Lower hull of a 139 g toy quadcopter; 100,000 a year. Millimetres from the craft's centre at ground level, y rearward, four arms at 45°.

- Meets the upper shell at z 47.5. On each arm, 1.4 mm screws enter it at radius 108, 6.2 either side of the middle (z 47.5), and at radius 62 (z 58).
- Clears four pods, radius 20.8, at radius 142.8, and their bulges, radius 8.1, at 126.8.
- Holds a 25 x 43 x 8 cell and its plug, loaded from below and closed by a sliding door 30.4 wide, 0.8 thick. The door's latch has a barb, 12 wide, that catches at y 47.6. A foam pad, 28.6 x 10 x 3, lies over the cell at y 0, its ends sprung into the bay's side walls. The plug's socket, 6.4 x 4.4 x 7, hangs on two 1.3 mm leads through the bay's roof.
- Flat belly at z 20.5. It takes and locks a 10 g camera with three hooks, 4 wide, at (±7.5, -43) and (0, -22), which slide 2.2 forward, and a barb, 2.6 wide, at (-11, -27).
- Carries a 27 x 9 switch board at (31, -16), screws 23 apart, and a clip-in lens in each arm, radius 80 to 92. The board's switch, 8.5 x 3.7 at x 35.8, and camera port, 7.9 x 4.5 at x 26.1, stand out through the belly.
- Survives a flat 1 m drop at 0 °C.

One moulding does the work of hull, cell bay, door rails and camera mount, which saves pieces and screws. Impact-grade polypropylene bends in a drop and stays tough in the cold.

Walls are 0.7 mm to save mass. The farthest arm end is about 134 mm from the sprue post in mid-belly, 190 wall thicknesses, so the grade must flow easily. Ribs tie the bay to all four flanks and stiffen the flat belly.

Eight tongues rise 2 mm past the seam and line the shells up. Screws sit in 3 mm wells from below. The inner four run up towers to z 58.

The door slides on six short lips. Windows above them let the mould's steel form their upper faces, so no slides are needed. The camera lock is a 1.8 mm thick tongue, cut free of the belly by a 1 mm gap and rooted at the bay's front wall. A tab beside the camera pushes it up.

CAD program (CadQuery, mm):

```python
"""Lower shell."""

import math
import cadquery as cq

SPACING = 202
ARM = SPACING / math.sqrt(2)
ARM_ANGLES = (45, 135, 225, 315)
SEAM, BELLY = 47.5, 20.5
WALL, DRAFT, PLAY = 0.7, 0.6, 0.2
SHUT_OFF = 3  # the draft of windows in which steel shuts on steel
PILOT = 1.1
CLEAR = 1.6
BOSS = 2.9
WELL = 3
BOARD_SCREW_L = 4
UPPER_FLANK = [(SEAM, 50.5, 8.4), (52, 49.2, 7.8), (58, 46.1, 5.8), (62.5, 43, 3.4), (68, 38.3, -0.5)]
LOWER_FLANK = [(18.5, 49.3, -10.3), (27, 49.7, -2.3), (32.5, 49.9, 2.7), (37.3, 50.1, 6), (42, 50.3, 7.9), (SEAM, 50.5, 8.4)]
UNDERSIDE = [(57, BELLY), (62.6, 25.1), (69.2, 29.4), (78.5, 32), (94.5, 34.4), (111, 36.8), (128, 39.2)]
VENT_W = 1.2
LOWER_VENTS = [((72 + 3.6 * k, 39.7), (73.3 + 3.6 * k, z)) for k, z in enumerate((32.5, 33.3, 34, 35, 35.4, 35.8))]
CREASE, CREASE_H = (68, 31, 38.3), 0.4  # the ridge ahead of the lower vents: x, lower and upper z
ARM_SCREWS = [(108, -6.2), (108, 6.2)]
HULL_SCREW, HULL_JOINT, SEAT_T = 62, 58, 1.2  # the lower shell's towers meet short bosses under the deck
TONGUE_ANGLES, TONGUE_H, TONGUE_W = (-14, 14), 2, 1.6
BELLY_VENT, BELLY_VENT_PITCH = (20, 3.5), 5
GRILLES = [(-33, -4.5, 9), (33, -4.5, 9), (-27, 40.5, 1), (27, 40.5, 1), (-38, -29, 4), (28, -37, 3), (-25, -42, 2), (25, -42, 1)]  # (x, y of the first slot, slots)
BELLY_VENTS = [(x, y + BELLY_VENT_PITCH * k) for x, y, count in GRILLES for k in range(count)]
BELLY_RIB_TOP, KEEL_X, SPRUE_Y, SPRUE_D = 28, 3.8, -11, 2.2
POD_R = 20.8
BOWL = [(POD_R, SEAM), (20.4, 42), (19.3, 37), (17.4, 33)]
BOWL_FLOOR = [(9.4, 32.3), (3.8, 28)]
BULGE = [(31.4, 7.3), (SEAM, 8.1)]
MODULE = 0.4
PINION_TEETH = 10
GEAR_TEETH = 70
CENTRES = MODULE * (PINION_TEETH + GEAR_TEETH) / 2
LENS_X = (80, 92)
LENS_W = 3.2
LENS_CATCH = 40.2
CELL_Y = 13.1
CELL_STOP = 35.1
BAY_W, BAY_Y, BAY_TOP = 26, (-9, 42.6), 30.35  # for cells up to 25.8 x 44 x 9
PAD = (28.6, 10, 3)
PAD_Y = 0
FLOOR = BELLY + WALL
DOOR_W, DOOR_Y, DOOR_T, DOOR_PLAY = 30.4, (-9.7, 44), 0.8, 0.15
DOOR_Z = (BELLY - DOOR_PLAY - DOOR_T, BELLY - DOOR_PLAY)
RAIL_X, RAIL_Z, RAIL_LIP, LIPS = DOOR_W / 2 + PLAY, DOOR_Z[0] - DOOR_PLAY - WALL, 1.5, [(-7, 2), (10, 19), (27, 42)]
LATCH_CATCH = 47.6
BARB_W = 12
LATCH_SPARE = 0.3
POWER_AT = (5, 39.2)
POWER_SOCKET = (6.4, 4.4, 7)
POWER_HOLE = (9.5, 5, 4)  # in the bay's roof, for the flying lead to slide through: x, length, width
BOARD_T = 0.8
PORT_SOCKET = (7.9, 4.5, 6, 3, 2, 2)
POWER_LEAD = 1.3
SWITCH_AT = (31, -16)
SWITCH_Z = FLOOR + 2
SWITCH_HOLE = 11.5
SWITCH_FLOOR = SWITCH_Z + BOARD_T - BOARD_SCREW_L - 0.6  # the bottom of its screws' pilots
PORT_X, SWITCH_X = -4.9, 4.8
SWITCH = (8.5, 3.7, 3.5)
HOOKS, HOOK_W, HOOK_T, HOOK_REACH = [(-7.5, -43), (7.5, -43), (0, -22)], 4, 1.2, 2.2
CLIP_X, CLIP_Y, CLIP_T, CLIP_GAP = (-19, -8.5), (-31.5, -10), 1.8, 1  # 3 N on its tab frees the camera
CLIP_BARB, CLIP_TAB = (-11, -27, 1.25), (-25.5, 7, 5)  # (x, y, height above the belly); (x, length, depth)
ARMS = [cq.Location((0, 0, 0), (0, 0, 1), angle) for angle in ARM_ANGLES]
PODS = [arm * cq.Location((ARM, 0, 0)) for arm in ARMS]
SWITCH_SCREWS = [(SWITCH_AT[0] + way * SWITCH_HOLE, SWITCH_AT[1]) for way in (-1, 1)]


def between(rows, at, column=1):
    """The value in a column of a table, at a value of its first column."""
    a, b = next((a, b) for a, b in zip(rows, rows[1:]) if a[0] <= at <= b[0])
    return a[column] + (b[column] - a[column]) * (at - a[0]) / (b[0] - a[0])


def rod(d, start, end):
    """A plain cylinder between two heights."""
    return cq.Workplane(origin=(0, 0, start)).circle(d / 2).extrude(end - start)


def pin(d, start, end, draft=DRAFT):
    """A boss or a cored hole: d across at the height start, and wider by the draft toward the height end."""
    height = abs(end - start)
    wide = d / 2 + math.tan(math.radians(draft)) * height
    return cq.Workplane(obj=cq.Solid.makeCone(d / 2, wide, height, cq.Vector(0, 0, start), cq.Vector(0, 0, end - start)))


def slab(x, y, z):
    """A plain block between pairs of coordinates."""
    return cq.Workplane(origin=(min(x), min(y), min(z))).box(abs(x[1] - x[0]), abs(y[1] - y[0]), abs(z[1] - z[0]), centered=False)


def rib(x, y, start, end, corner=0, draft=DRAFT):
    """A rib or a pocket: x by y at the height start, and wider by the draft toward the height end."""

    def outline(more):
        sketch = cq.Sketch().rect(abs(x[1] - x[0]) + 2 * more, abs(y[1] - y[0]) + 2 * more)
        return sketch.vertices().fillet(corner + more) if corner else sketch

    far = outline(math.tan(math.radians(draft)) * abs(end - start)).moved(cq.Location((0, 0, end - start)))
    return cq.Workplane(origin=(sum(x) / 2, sum(y) / 2, start)).placeSketch(outline(0), far).loft(ruled=True)


def about(middle, size):
    return middle - size / 2, middle + size / 2


def tongue(wall_x, lean):
    """The tip of a rib that stands above the seam, inside the other half's wall at wall_x, and lines the halves up."""
    length = TONGUE_W - 0.1
    return (
        cq.Workplane(origin=(wall_x - TONGUE_W + length / 2, 0, SEAM))
        .rect(length, WALL)
        .workplane(offset=TONGUE_H)
        .center(-lean / 2, 0)
        .rect(length - lean, WALL - 0.05)
        .loft(ruled=True)
    )


def at_all(places, *shapes):
    """Copies of the shapes at every place, on one stack."""
    return cq.Workplane().add([body.moved(place) for place in places for shape in shapes for body in shape.vals()])


def together(*shapes):
    """Several shapes on one stack, to be joined or cut in one go."""
    return at_all([cq.Location((0, 0, 0))], *shapes)


def spots(points):
    return [cq.Location((x, y, 0)) for x, y in points]


def flank_arc(waist, half):
    """Centre and radius of the arc that runs from one arm through the waist to the next."""
    centre = (waist - half) / (1 - math.sqrt(0.5))
    return centre, centre - waist


def arm_half_width(rows, x, z):
    centre, radius = flank_arc(between(rows, z, 1), between(rows, z, 2))
    return centre / math.sqrt(2) - math.sqrt(radius**2 - (x - centre / math.sqrt(2)) ** 2)


def flanks(rows, inset):
    """The four hollows between the arms."""
    sections = []
    for k, (z, *sizes) in enumerate(rows):
        (z0, *below), (z1, *above) = rows[max(k - 1, 0)], rows[min(k + 1, len(rows) - 1)]
        centre, radius = flank_arc(*(size - inset * math.hypot(1, (b - a) / (z1 - z0)) for size, a, b in zip(sizes, below, above)))
        arc = cq.Edge.makeCircle(radius, cq.Vector(centre, 0, z), cq.Vector(0, 0, 1), 110, 250)
        start, end = arc.startPoint(), arc.endPoint()
        back = cq.Wire.makePolygon([end, cq.Vector(2 * ARM, end.y, z), cq.Vector(2 * ARM, start.y, z), start])
        sections.append(cq.Wire.assembleEdges([arc, *back.Edges()]))
    hollow = cq.Workplane(obj=cq.Solid.makeLoft(sections))
    return at_all([cq.Location((0, 0, 0), (0, 0, 1), 90 * k) for k in range(4)], hollow)


def lower_form(inset):
    line = [(UNDERSIDE[0][0] - 0.35 * inset, BELLY + inset)]
    for (r0, z0), (r, z), (r1, z1) in zip(UNDERSIDE, UNDERSIDE[1:], UNDERSIDE[2:] + UNDERSIDE[-1:]):
        lean = math.atan2(z1 - z0, r1 - r0)
        line.append((r - inset * math.sin(lean), z + inset * math.cos(lean)))
    return (
        cq.Workplane("XZ")
        .spline(line)
        .lineTo(line[-1][0], SEAM)
        .lineTo(0, SEAM)
        .lineTo(0, BELLY + inset)
        .close()
        .revolve(360, (0, 0, 0), (0, 1, 0))
        .cut(flanks(LOWER_FLANK, inset))
    )


def bowl_form(inset):
    """A pod's lower half, with the bulge round the pinion."""
    side = [(r - 1.04 * inset, z) for r, z in BOWL[:-1]] + [(BOWL[-1][0] - 0.65 * inset, BOWL[-1][1] + inset)]
    floor = [(r - 0.3 * inset, z + inset) for r, z in BOWL_FLOOR]
    (z0, r0), (z1, r1) = BULGE
    foot = z0 + 1.1 * inset
    cone = cq.Solid.makeCone(r0 - 1.05 * inset, r1 - inset, z1 - foot, cq.Vector(-CENTRES, 0, foot), cq.Vector(0, 0, 1))
    bulge = cq.Workplane(obj=cone).faces("<Z").edges().fillet(2.5 - inset)
    bowl = cq.Workplane("XZ").spline(side)
    for point in (*floor, (0, floor[-1][1]), (0, SEAM)):
        bowl = bowl.lineTo(*point)
    return bowl.close().revolve(360, (0, 0, 0), (0, 1, 0)).union(bulge)


def arm_screw_pads(d, start, end):
    """Bosses at an arm's screws that run out into its walls."""
    return together(*(rib(about(x, d), (y - math.copysign(d / 2, y), y + math.copysign(8, y)), start, end, d / 2 - 0.1) for x, y in ARM_SCREWS))


def flank_vents(rows, shut, open_end, depth):
    """A raked slot in each flank of an arm. It is cut along z, from its end shut on past its open_end by depth."""
    vents = cq.Workplane()
    for way in (-1, 1):
        outer, inner = (cq.Vector(x, way * arm_half_width(rows, x, z), 0) for x, z in (shut, open_end))
        place = cq.Location(cq.Plane(inner, outer - inner, cq.Vector(0, 0, 1)))
        vents.add(at_all([place], rib((0, (outer - inner).Length + 2), about(0, VENT_W), shut[1], open_end[1] + depth)))
    return vents


def bay(more=0):
    """The room for the cell and its connector, open below; more gives the outside of its walls."""
    draw = PLAY / 2 - more
    return rib(about(0, BAY_W - 2 * draw), (BAY_Y[0] + draw, BAY_Y[1] - draw), BAY_TOP + more, BELLY, 0.5 + more)


def lens_block(x, top):
    """The slot for a lens, or the catch at one of its ends; their sides lean alike."""
    sides = rib((0, ARM), about(0, LENS_W - 0.3), LENS_CATCH + 0.1, BELLY + 6, draft=SHUT_OFF)
    return rib(x, about(0, 2 * LENS_W), top, BELLY + 6).intersect(sides)


def lower_vents():
    return at_all(ARMS, *(flank_vents(LOWER_FLANK, top, bottom, -6) for top, bottom in LOWER_VENTS))


def lower_openings():
    """Screw wells, lens slots and the bay, which open to the outside of the lower shell."""
    arm_wells = at_all(spots(ARM_SCREWS), pin(WELL, SEAM - SEAT_T, BELLY - 1))
    hull_well = pin(WELL, HULL_JOINT - SEAT_T, BELLY - 1).translate((HULL_SCREW, 0, 0))
    return at_all(ARMS, arm_wells, hull_well, lens_block(LENS_X, LENS_CATCH + 0.1)).add(bay())


def pod_clearances():
    return at_all(PODS, bowl_form(-PLAY))


def flank_places():
    """Frames on the seam whose x runs square through the wall, which lies at x = 0."""
    centre, radius = flank_arc(*UPPER_FLANK[0][1:])
    return [
        cq.Location((0, 0, 0), (0, 0, 1), 90 * k) * cq.Location((centre, 0, 0), (0, 0, 1), angle) * cq.Location((-radius, 0, 0))
        for k in range(4)
        for angle in TONGUE_ANGLES
    ]


def creases():
    """The ridge ahead of each row of lower vents. It runs out into the flank at its upper end."""
    x, *heights = CREASE
    ridge = cq.Workplane()
    for z, proud, width in zip(heights, (CREASE_H, 0.05), (0.7, 1)):
        root = cq.Location((x, arm_half_width(LOWER_FLANK, x, z) - WALL / 2, z), (0, 0, 1), -20)
        depth = WALL / 2 + proud
        ridge = ridge.copyWorkplane(cq.Workplane(cq.Plane(root))).center(0, depth / 2).rect(width, depth)
    ridge = ridge.loft(ruled=True)
    return at_all(ARMS, ridge, ridge.mirror("XZ"))


def lip_windows():
    """The steel that forms the top of each of the door's lips comes down through the floor."""
    return together(*(slab((way * (RAIL_X - RAIL_LIP), way * RAIL_X), y, (RAIL_Z + WALL, FLOOR + 0.1)) for way in (-1, 1) for y in LIPS))


def pad_notches():
    """In the top of the bay's side walls: the pad is bowed, and its ends spring into them."""
    return together(*(rib((way * (BAY_W / 2 - PLAY), way * (PAD[0] / 2 + PLAY)), about(PAD_Y, PAD[1] + PLAY), BAY_TOP - PAD[2], BAY_TOP + WALL + 0.1, draft=SHUT_OFF) for way in (-1, 1)))


def belly_ribs():
    """Tie the bay to all four flanks. The two keels pass between the camera's hooks."""
    flank, front, side = LOWER_FLANK[-1][1] + 2, BAY_Y[0] - WALL / 2, (BAY_W + WALL) / 2
    ribs = [rib((-flank, flank), about(front, WALL), BELLY_RIB_TOP, BELLY)]
    for way in (-1, 1):
        ribs += [rib(about(way * KEEL_X, WALL), (-flank, front), BELLY_RIB_TOP - 2, BELLY), rib(about(way * side, WALL), (BAY_Y[1] - 2, flank), BELLY_RIB_TOP, BELLY)]
    return together(*ribs, *(rib(about(x, WALL), (y, front), SWITCH_Z - PLAY, BELLY) for x, y in SWITCH_SCREWS))


def clip_outline(more=0):
    """The tongue in the belly that locks the camera, with the paddle that carries its tab out beside the camera."""
    (outer, inner), (tip, root), (tab, length, _) = CLIP_X, CLIP_Y, CLIP_TAB
    return (
        cq.Workplane(origin=(0, 0, BELLY))
        .moveTo(inner + more, root)
        .lineTo(outer - more, root)
        .lineTo(outer - more, tip + length + 4 + more)
        .lineTo(tab - more, tip + length + more)
        .lineTo(tab - more, tip - more)
        .lineTo(inner + more, tip - more)
        .close()
    )


inside = at_all(
    ARMS,
    arm_screw_pads(WELL + 2 * WALL + 0.2, SEAM, BELLY),
    *(lens_block((x, x + way * WALL), LENS_CATCH) for x, way in zip(LENS_X, (-1, 1))),
    pin(WELL + 2 * WALL, HULL_JOINT, BELLY).translate((HULL_SCREW, 0, 0)),
)
inside.add(at_all(flank_places(), rib((-WALL - TONGUE_W, 1), about(0, WALL), SEAM, BELLY)))
room = lower_form(WALL).cut(together(inside, bay(WALL), belly_ribs()))

shell = (
    lower_form(0)
    .union(creases())
    .cut(room)
    .union(at_all(ARMS, pin(WELL + 2 * WALL, HULL_JOINT, SEAM).translate((HULL_SCREW, 0, 0))))
    .cut(pod_clearances())
    .cut(together(lower_vents(), lower_openings()))
    .union(at_all(flank_places(), tongue(-WALL, 0.7)))
    .union(rib((-7, POWER_AT[0] + 0.4), about(CELL_STOP + WALL / 2, WALL), BELLY, BAY_TOP))  # stops the cell; its connector lies flat in the slot behind
)
for way in (-1, 1):  # the door's rails, its stops and the lips that it lies on
    shell = (
        shell.union(rib((way * RAIL_X, way * (RAIL_X + 0.8)), (DOOR_Y[0] - 0.8, DOOR_Y[1]), RAIL_Z, BELLY, draft=0.5))
        .union(slab((way * (RAIL_X - 5), way * (RAIL_X + 0.4)), (DOOR_Y[0] - 0.8, DOOR_Y[0]), (RAIL_Z, BELLY)))
        .union(together(*(slab((way * (RAIL_X - RAIL_LIP), way * (RAIL_X + 0.4)), y, (RAIL_Z, RAIL_Z + WALL)) for y in LIPS)))
    )
shell = shell.union(pin(SPRUE_D, BELLY - CLIP_TAB[2], BELLY).translate((0, SPRUE_Y, 0)))  # feeds the middle of the belly, at its cross rib
shell = shell.union(at_all(spots(SWITCH_SCREWS), pin(BOSS, SWITCH_Z, BELLY), pin(BOSS, SWITCH_FLOOR - WALL, BELLY)))
holes = at_all(
    ARMS,
    at_all(spots(ARM_SCREWS), rod(CLEAR, SEAM - SEAT_T - 0.1, SEAM)),
    rod(CLEAR, HULL_JOINT - SEAT_T - 0.1, HULL_JOINT).translate((HULL_SCREW, 0, 0)),
)
shell = shell.cut(together(holes, at_all(spots(SWITCH_SCREWS), rod(PILOT, SWITCH_FLOOR, SWITCH_Z)), lip_windows(), pad_notches()))

# air for the cell, and a keyhole: the socket passes its window, and the leads snap through its neck
air = cq.Sketch().rarray(8.2, 1, 3, 1).rect(6, 24).reset().vertices().fillet(2)
x, length, width = POWER_HOLE
keyhole = (
    cq.Sketch()
    .push([(x, 0)])
    .rect(length, width)
    .reset()
    .vertices()
    .fillet(1)
    .reset()
    .push([(0, 0)])
    .rect(POWER_SOCKET[0] + 2 * PLAY, POWER_SOCKET[1] + 2 * PLAY)
    .reset()
    .push([(x / 2, 0)])
    .rect(x, POWER_LEAD - PLAY)
    .reset()
    .clean()
)
shell = shell.cut(
    cq.Workplane(origin=(0, 0, BAY_TOP))
    .placeSketch(air.moved(cq.Location((0, CELL_Y + 7, 0))), keyhole.moved(cq.Location((0, POWER_AT[1], 0))))
    .extrude(WALL)
)

# the slots for the camera's hooks, air, the door's catch, the switch and the port, and the gap round the clip
hook_slot = HOOK_T + HOOK_REACH + 2 * PLAY
catch_slot = LATCH_CATCH - BAY_Y[1] - WALL - 0.1
belly = cq.Workplane(origin=(0, 0, BELLY))
slots = [
    belly.pushPoints([(x, y - 0.1 + hook_slot / 2) for x, y in HOOKS]).rect(HOOK_W + 2 * PLAY, hook_slot).extrude(WALL),
    belly.pushPoints(BELLY_VENTS).slot2D(*BELLY_VENT).extrude(WALL),
    belly.pushPoints([(0, LATCH_CATCH - catch_slot / 2)]).rect(BARB_W + 1, catch_slot).extrude(WALL),
]
for x, size in ((PORT_X, PORT_SOCKET), (SWITCH_X, SWITCH)):
    slots.append(belly.pushPoints([(SWITCH_AT[0] + x, SWITCH_AT[1])]).rect(size[0] + 2 * PLAY, size[1] + 2 * PLAY).extrude(WALL))
shell = shell.cut(together(*slots, clip_outline(CLIP_GAP).extrude(WALL)))

# the clip, rooted in the bay's front wall, with a window for the camera's barb
barb_y = CLIP_BARB[1] + LATCH_SPARE
clip = (
    clip_outline()
    .extrude(CLIP_T)
    .union(slab(CLIP_X, (CLIP_Y[1], BAY_Y[0] - WALL / 2), (BELLY, BELLY + CLIP_T)))
    .cut(slab(about(CLIP_BARB[0], 3), (barb_y - 3, barb_y), (BELLY, BELLY + CLIP_T)))
)
shell = shell.union(clip)
x, length, depth = CLIP_TAB
shell = shell.union(rib((x + 0.1, x + 1.5), (CLIP_Y[0] + 0.1, CLIP_Y[0] + length - 0.1), BELLY - depth, BELLY, 0.6))  # pushed up, it frees the camera

result = shell
```
